- Job: the fixed outer gear of a gearhead's output stage, and the tube that joins its front flange to the rear parts. 3,000 a year.
- Datum: the flange's 60 mm shoulder, z rearward.
- Flange spigot: 54.04 mm, z 0 to 9.2. Two 3 mm dowels stand half out of it at 27 mm radius, at 0° and 180°, to z 9.
- Carrier: 48.8 mm, turning at z 9.6 to 15.8.
- Three planets: module 0.7, 24 teeth, 20°, on a 16.8 mm radius, z 16.5 to 26.5. The sun has 24 teeth; the stage ratio is 4.
- Thrust disc: 53.5 mm, z 26.7 to 27.2.
- Rear ring: 53.97 mm, z 27.2 to 35, with an O-ring at z 32.7 to 34.1 and four radial M4 threads at z 30, at 0°, 90°, 180° and 270°.
- Load: 44 N m into the flange, 33 of it from the planets.
- Greased inside, splashed outside.

A ratio of 4 with a 24-tooth sun needs 72 ring teeth. Their roots reach 52.15 mm. I make both end seats 54 mm, so a broach passes straight through, and the teeth stay between z 10 and 26.6. Their tips, at 49.28 mm, clear the carrier by 0.24 mm a side.

The step behind the teeth leaves the thrust disc a 0.6 mm slot.

The outside is 60 mm, flush with the flange, which leaves 3 mm of wall at the seats. A countersunk M4 head just fits in that, sunk 0.35 mm.

The front seat is 0.04 mm tight on the spigot. At the tightest tolerances that is up to about 190 MPa of hoop stress, and double where two half-round grooves for the dowels halve the wall. Alone the dowels would carry 815 N each, or 60 MPa on the groove's flank.

The O-ring alone doesn't keep splashes out. The four screw holes lie on its gear side, and the dowel grooves lead from the front seam to the gears. So I join the front seat and its grooves with retaining compound, and set the screws with thread lock on their threads and under their heads, which shuts both paths. Both need steel free of grease: the front joint is made before the gears are greased, and the screw holes are wiped clean. The front joint then stays shut for good; the gears come out at the rear.

The material is 42CrMo4 tube, already quenched and tempered, turned and broached. It is nitrocarburised afterwards, so the teeth get a hard skin without a quench that would distort this thin ring.

CAD program (build123d, mm):

```python
"""Ring housing. Two dowels lie half in its front seat and half in the flange: they clock it and take the torque."""

from math import acos, cos, degrees, pi, radians, sin, tan
from build123d import *

CLEAR = {2: 2.4, 2.5: 2.7, 3: 3.4, 4: 4.5}
LEAD = 0.5
BODY_D, BAND = 60, 11
B6203 = (17, 40, 12, 24.4)
B6903 = (17, 30, 7, 21.2)
FRONT_BEARING_AT = -0.8
BEARING_GAP = 2
RIDGE_AT = FRONT_BEARING_AT + B6203[2]
REAR_BEARING_AT = RIDGE_AT + BEARING_GAP
FLANGE_END_AT = REAR_BEARING_AT + B6903[2]
PRESSURE_ANGLE = 20
RING_TEETH = 72
RING_ADDENDUM = 0.8
OUT_MODULE = 0.7
OUT_FACE = 10
OUT_THIN = 0.012
OUT_COLLAR = (13, 0.6)
END_PLAY = 0.1
OUT_CARRIER_T = 6.2
SHOULDER_L = 0.4
OUT_CARRIER_AT = FLANGE_END_AT + SHOULDER_L
OUT_COLLAR_AT = OUT_CARRIER_AT + OUT_CARRIER_T
OUT_PLANET_AT = OUT_COLLAR_AT + OUT_COLLAR[1] + END_PLAY
DISC_AT = OUT_PLANET_AT + OUT_FACE + 2 * END_PLAY
HOUSING_L = 35
LOCK_AT = 41
LOCK_THREAD = 4
LOCK_HEAD, LOCK_SUNK = 8.96, 0.35  # ISO 10642
SEAT_D = 54
TEETH_AT, TEETH_END_AT = 21, DISC_AT - END_PLAY
DOWEL_D = 3
DOWEL_L = 12
SEAM_DOWEL_AT = 8
SEAM_DOWELS = [(side * SEAT_D / 2, 0) for side in (1, -1)]
UP = (Align.CENTER, Align.CENTER, Align.MIN)


def polar(r, angle):
    return r * cos(radians(angle)), r * sin(radians(angle))


def half_section(*corners):
    """The sketch of a turned piece: corners (diameter, z), with a third value where a corner is chamfered."""
    points = [Vector(c[0] / 2, c[1]) for c in corners]
    outline = []
    for k, corner in enumerate(corners):
        before, here, after = points[k - 1], points[k], points[(k + 1) % len(points)]
        outline += [here + (p - here).normalized() * corner[2] for p in (before, after)] if len(corner) > 2 else [here]
    return Plane.XZ * Face(Wire.make_polygon(outline))


def facing(origin, way):
    return Plane(origin, z_dir=way)


def half_tooth(module, teeth, thin, r):
    """Half the angle of an involute tooth at radius r, in degrees."""
    pitch_r, angle = module * teeth / 2, radians(PRESSURE_ANGLE)
    roll = acos(min(pitch_r * cos(angle) / r, 1))
    return degrees((pi * module / 2 - thin) / (2 * pitch_r) + tan(angle) - angle - tan(roll) + roll)


def flank_radii(module, teeth, root, tip, count=5):
    start = max(root, module * teeth / 2 * cos(radians(PRESSURE_ANGLE)))
    return [start + (tip - start) * (k / (count - 1)) ** 1.5 for k in range(count)]


def gear_outline(module, teeth, thin, root=None, tip=None, turn=0):
    """Involute teeth between the root and tip radii, the first one on X."""
    root, tip = root or module * (teeth / 2 - 1.25), tip or module * (teeth / 2 + 1)
    flank = [(r, half_tooth(module, teeth, thin, r)) for r in flank_radii(module, teeth, root, tip)]
    step, foot, edges = 360 / teeth, flank[0][1], []
    for middle in (turn + k * step for k in range(teeth)):
        for side in (-1, 1):
            edges.append(Edge.make_spline([Vector(polar(r, middle + side * a)) for r, a in flank]))
            if root < flank[0][0]:
                edges.append(Edge.make_line(polar(root, middle + side * foot), polar(flank[0][0], middle + side * foot)))
        edges.append(Edge.make_three_point_arc(*(polar(tip, middle + a) for a in (-flank[-1][1], 0, flank[-1][1]))))
        edges.append(Edge.make_three_point_arc(*(polar(root, middle + a) for a in (foot, step / 2, step - foot))))
    return Face(Wire(edges))


def ring_gaps(module, thin):
    """The broach of a ring gear, as the arguments of gear_outline."""
    return module, RING_TEETH, -thin, module * (RING_TEETH / 2 - RING_ADDENDUM), module * (RING_TEETH / 2 + 1.25), 180 / RING_TEETH


OUT_RING = ring_gaps(OUT_MODULE, OUT_THIN)
SEAM_GROOVE_L = SEAM_DOWEL_AT + DOWEL_L + LEAD - BAND

front, rear, bore = TEETH_AT - BAND, TEETH_END_AT - BAND, 2 * OUT_RING[3]
with BuildPart() as housing:
    revolve(half_section((SEAT_D, 0, LEAD), (BODY_D, 0), (BODY_D, HOUSING_L), (SEAT_D, HOUSING_L, LEAD),
                         (SEAT_D, rear), (bore - 1, rear), (bore - 1, front), (SEAT_D, front)), Axis.Z)
    extrude(gear_outline(*OUT_RING), HOUSING_L, dir=(0, 0, 1), mode=Mode.SUBTRACT)
    with Locations(*(facing((*polar(BODY_D / 2 - LOCK_SUNK, a), LOCK_AT - BAND), polar(1, a)) for a in range(0, 360, 90))):
        # Thread lock on the threads and under the heads seals these holes
        CounterSinkHole(CLEAR[LOCK_THREAD] / 2, LOCK_HEAD / 2, depth=BODY_D - SEAT_D, counter_sink_angle=90)
    with Locations(*SEAM_DOWELS):  # retaining compound seals the front seat and these grooves
        Cylinder(DOWEL_D / 2, SEAM_GROOVE_L, align=UP, mode=Mode.SUBTRACT)

result = housing.part
```
